- Lower half of the pointed tail on a tubular boat hull, 240 in diameter. Datum: the tube's end, on its axis.
- An upper half with a 3 mm wall meets it on the axis plane. Half widths there: 120 at the tube, 116 at 55, 98 at 120, 70 at 195, 34 at 265 and 4 at 315. The two must line up while they are joined for good.
- The pair slides over a spigot 234.6 in diameter and 25 long, with a collar of 236.4 at the tube's end. A sponge ring at 19 needs a 235 bore.
- M3 threads in the spigot at 10 from the end, 45° either side of the keel.
- Sliding it on takes about 100 N, and it must come off again for service.
- Sits in fresh or salt water, in sun.
- Needed: 6 a year.

Six a year don't pay for a mould, so this double-curved shell is printed in resin, standing on its side, then filled and painted against the sun.

The wall is 3 thick. The first 26 are bored to 235 for the sponge ring, which leaves 2.5. Over the first 4 the mouth opens to 237.6, so it clears the collar and leads the ring in without cutting it. Two countersunk holes meet the spigot's threads, and their inner edges are chamfered so that no burr drags over the ring.

Along each rim, from 32 to 200, a lip 2 thick stands 3 high. It sits 0.35 inside the upper half's wall and lines the halves up for bonding. Two notches in the mouth, 2 deep and 12 wide, take a screwdriver when the cone has to come off. The mouth is 236.3 across at the notches' floor and the free ring 237.4, so a square edge there would meet the ring 0.55 deep and could nick it. The notches' inner edges are therefore chamfered at 45° out to the mouth's 237.6, which clears the ring and leaves the screwdriver over 1 of wall to push on.

The keel stays deep toward the tail, still 101 below the axis at 195, and ends in an upright stem.

The part in build123d (millimetres):

```python
"""Stern bottom."""

import functools
import math
from bisect import bisect
from itertools import accumulate
from build123d import *

X = Vector(1, 0, 0)
Z = Vector(0, 0, 1)
CLEARANCE = {3: 3.4, 4: 4.5, 5: 5.5, 6: 6.6, 8: 9}
HEAD_RATIO = 2.24  # ISO 10642 countersink, over the thread's diameter
LEAD_IN = 0.3
GLUE_GAP = 0.1
TUBE_D = 240
TUBE_R = TUBE_D / 2
CONE_ROWS = {
    "bow": [(0, 120, 120, 120, 2, 2), (30, 120, 120, 120, 2, 2), (70, 118, 115, 119, 2, 2), (100, 115, 106, 117, 2.1, 2),
            (135, 111, 90, 115, 2.3, 2), (170, 105, 77, 112, 2.4, 2), (210, 94, 64, 107, 2.4, 2.1), (250, 75, 48, 100, 2.4, 2.2),
            (285, 50, 33, 91, 2.4, 2.3), (315, 23, 18, 79, 2.4, 2.5), (334, 4, 5, 66, 2.4, 3)],
    "stern": [(0, 120, 120, 120, 2, 2), (24, 120, 120, 120, 2, 2), (55, 116, 106, 118, 2, 2), (85, 109, 85, 116, 2.1, 2),
              (120, 98, 59, 112, 2.3, 2), (155, 86, 44, 107, 2.3, 2), (195, 70, 33, 101, 2.3, 2.1), (230, 53, 25, 94, 2.3, 2.2),
              (265, 34, 17, 85, 2.3, 2.3), (295, 16, 10, 74, 2.3, 2.5), (315, 4, 4, 62, 2.3, 3)],
}
SCREEN_APEX, SCREEN_LOW, SCREEN_PLANE = {"bow": 90, "stern": 70}, -30, 130
SCREEN_OUTLINE = {
    "bow": [(104, 0), (102, 36), (87, 71), (60, 96), (38, 125), (44, 160), (83, 182), (152, 167), (206, 112), (224, 50), (228, 0)],
    "stern": [(73, 0), (70, 48), (64, 94), (73, 139), (114, 164), (163, 126), (190, 60), (194, 0)],
}
CONE_WALL, SCREEN_T, SCREEN_LEDGE, CONE_BORE = 3, 1.5, 6, 235
LIP_X, LIP_H, LIP_T, LIP_PLAY = range(32, 201, 24), 3, 2, 0.35  # it locates the upper half
CONE_SCREW_AT, CONE_SCREW_ANGLES = 10, (-135, -45, 45, 135)
CONE_LEAD_IN, PRY_NOTCH, PRY_ANGLES = (1.3, 4), (2, 12), (-115, 115)  # the mouth's taper, and two notches for a screwdriver
SPIGOT_L = 25


def radial(x, angle, r=1.0):
    """A point round a hull's axis, the angle taken from the crown toward +y."""
    return Vector(x, r * math.sin(math.radians(angle)), r * math.cos(math.radians(angle)))


def hole(at, along, d, depth, sink=0.0, ream=False):
    """A drilled hole, to that depth at its full diameter; sink is the countersink's diameter."""
    return {"at": Vector(at), "along": Vector(along), "d": d, "depth": depth, "sink": sink, "ream": ream, "tap": 0}


def sunk(at, along, m, depth):
    """Clearance hole and countersink for an ISO 10642 screw."""
    return hole(at, along, CLEARANCE[m], depth, sink=HEAD_RATIO * m)


def drills(holes):
    """The solids that these holes take away."""
    tools = []
    for h in holes:
        r, mouth = h["d"] / 2, (h["tap"] or h["d"]) / 2
        points = [(h["sink"] / 2 + 0.5, -0.5), (mouth, h["sink"] / 2 - mouth)] if h["sink"] else [(mouth, -0.5)]
        points += [(mouth, h["tap_depth"]), (r, h["tap_depth"])] if h["tap"] else []
        points += [(r, h["depth"]), (0, h["depth"] + 0.6 * r)]
        face = Face(Wire.make_polygon([(0, 0, -0.5), *((x, 0, z) for x, z in points)]))
        tools.append(Plane(h["at"], x_dir=None if h["along"].X else X, z_dir=h["along"]) * Solid.revolve(face, 360, Axis.Z))
    return tools


def row_at(rows, x):
    """The row at x, on curves that pass through the given rows and never overshoot them."""
    rates = [[(v - u) / (b[0] - a[0]) for u, v in zip(a, b)] for a, b in zip(rows, rows[1:])]
    slopes = [rates[0], *([2 * p * q / (p + q) if p * q > 0 else 0 for p, q in zip(a, b)] for a, b in zip(rates, rates[1:])), rates[-1]]
    k = min(max(bisect([row[0] for row in rows], x) - 1, 0), len(rows) - 2)
    h = rows[k + 1][0] - rows[k][0]
    t = (x - rows[k][0]) / h
    return [(1 + 2 * t) * (1 - t) ** 2 * a + t * (1 - t) ** 2 * h * p + t * t * (3 - 2 * t) * b + t * t * (t - 1) * h * q
            for a, b, p, q in zip(rows[k], rows[k + 1], slopes[k], slopes[k + 1])]


def arch(x, half, rim, crown, fullness):
    """Half a hull section at x: from the rim at that height, over the crown and back."""
    turns = [k * math.pi / 400 for k in range(401)]
    fine = [Vector(x, half * math.copysign(abs(math.cos(t)) ** (2 / fullness), math.cos(t)),
                   rim + (crown - rim) * (abs(math.sin(t)) ** (2 / fullness) if 0 < k < 400 else 0)) for k, t in enumerate(turns)]
    run = [0, *accumulate((b - a).length for a, b in zip(fine, fine[1:]))]
    spots = [(bisect(run, s := run[-1] * k / 12) - 1, s) for k in range(1, 12)]
    points = [fine[0], *(fine[i] + (fine[i + 1] - fine[i]) * ((s - run[i]) / (run[i + 1] - run[i])) for i, s in spots), fine[-1]]
    ways = [Z * math.copysign(run[-1] / 12, way * (crown - rim)) for way in (1, -1)]
    return Wire([Edge.make_spline(points, ways, parameters=list(range(13)), scale=False), Edge.make_line(points[-1], points[0])])


@functools.cache
def cone_body(end, side, wall=0.0):
    """The upper (1) or lower (-1) half of a cone; with a wall, the room inside it."""
    rows, (high, full) = CONE_ROWS[end], ((2, 4) if side > 0 else (3, 5))

    def inset(x):
        row, ahead = row_at(rows, x), row_at(rows, x + 1)
        return [row[i] - wall * math.hypot(1, ahead[i] - row[i]) for i in (1, high)] + [row[full]]

    first, last = (-1 if wall else 0), rows[-1][0]
    while wall and min(inset(last)[:2]) < 6:
        last -= 1
    stations = [first + (last - first) * k / 23 for k in range(24)]
    return Solid.make_loft([arch(x, w, -side * bool(wall), side * h, n) for x in stations for w, h, n in [inset(max(x, 0))]])


def screen_cutter(end, inset):
    """A pyramid through the windscreen's outline, which meets the skin nearly square."""
    half = [Vector(x, y) for x, y in SCREEN_OUTLINE[end]]
    ring = half + [Vector(p.X, -p.Y) for p in half[-2:0:-1]]
    ring = [p - Z.cross(ring[(k + 1) % len(ring)] - ring[k - 1]).normalized() * inset + Z * SCREEN_PLANE for k, p in enumerate(ring)]
    apex = Vector(SCREEN_APEX[end], 0, SCREEN_LOW)
    return Solid.make_loft([Wire(Edge.make_spline([apex + (p - apex) * share for p in ring], periodic=True)) for share in (0.3, 1)], ruled=True)


def cone_lip(end, way):
    """The lip inside one rim of a lower half."""
    near, far = CONE_WALL + LIP_PLAY, CONE_WALL + LIP_PLAY + LIP_T
    section, wires = [(CONE_WALL / 2, -0.6), (near, -0.6), (near, LIP_H), (far, LIP_H), (far, -LIP_H), (CONE_WALL / 2, -3 * LIP_H)], []
    for x in LIP_X:
        half, ahead = (row_at(CONE_ROWS[end], at)[1] for at in (x, x + 1))
        wires.append(Wire.make_polygon([(x, way * (half - inset * math.hypot(1, ahead - half)), z) for inset, z in section]))
    return Solid.make_loft(wires)


end = "stern"
side = -1

skin, room = cone_body(end, side), cone_body(end, side, CONE_WALL)
angles = [a for a in CONE_SCREW_ANGLES if side * radial(0, a).Z > 0]
screws = [sunk(radial(CONE_SCREW_AT, a, TUBE_R), -radial(0, a), 3, CONE_WALL + 1) for a in angles]
burrs = [hole(radial(CONE_SCREW_AT, a, CONE_BORE / 2), radial(0, a), CLEARANCE[3] - 0.2, 1, CLEARANCE[3] + 2 * LEAD_IN) for a in angles]
r, (flare, taper) = CONE_BORE / 2, CONE_LEAD_IN
# Chamfers a notch's inner edges out to the mouth's radius, so that they clear the sponge ring
(deep, wide), mouth = PRY_NOTCH, r + flare
corners = [(-1, -1), (1, -1), (1, 1), (-1, 1)]
bevel = Solid.make_loft([Wire.make_polygon([(i * (deep + s), k * (wide / 2 + s), mouth - s) for i, k in corners]) for s in (2, -1)], ruled=True)
with BuildPart() as shell:
    add(skin)
    add(room, mode=Mode.SUBTRACT)
    with BuildSketch():
        Polygon((-2, 0), (SPIGOT_L + 1, 0), (SPIGOT_L + 1, r), (taper, r), (-2, r + flare * (taper + 2) / taper), align=None)
    revolve(axis=Axis.X, mode=Mode.SUBTRACT)
    add(drills(screws), mode=Mode.SUBTRACT)
    add(drills(burrs), mode=Mode.SUBTRACT)
    if side > 0:
        add(screen_cutter(end, SCREEN_LEDGE), mode=Mode.SUBTRACT)
        add(screen_cutter(end, 0) - cone_body(end, 1, SCREEN_T + GLUE_GAP), mode=Mode.SUBTRACT)
    else:
        add([cone_lip(end, way) for way in (-1, 1)])
        with Locations(*(Rot(-a, 0, 0) * Pos(0, 0, TUBE_R) for a in PRY_ANGLES)):
            Box(2 * PRY_NOTCH[0], PRY_NOTCH[1], 4 * CONE_WALL, mode=Mode.SUBTRACT)
        add([Rot(-a, 0, 0) * bevel for a in PRY_ANGLES], mode=Mode.SUBTRACT)

result = shell.part
```
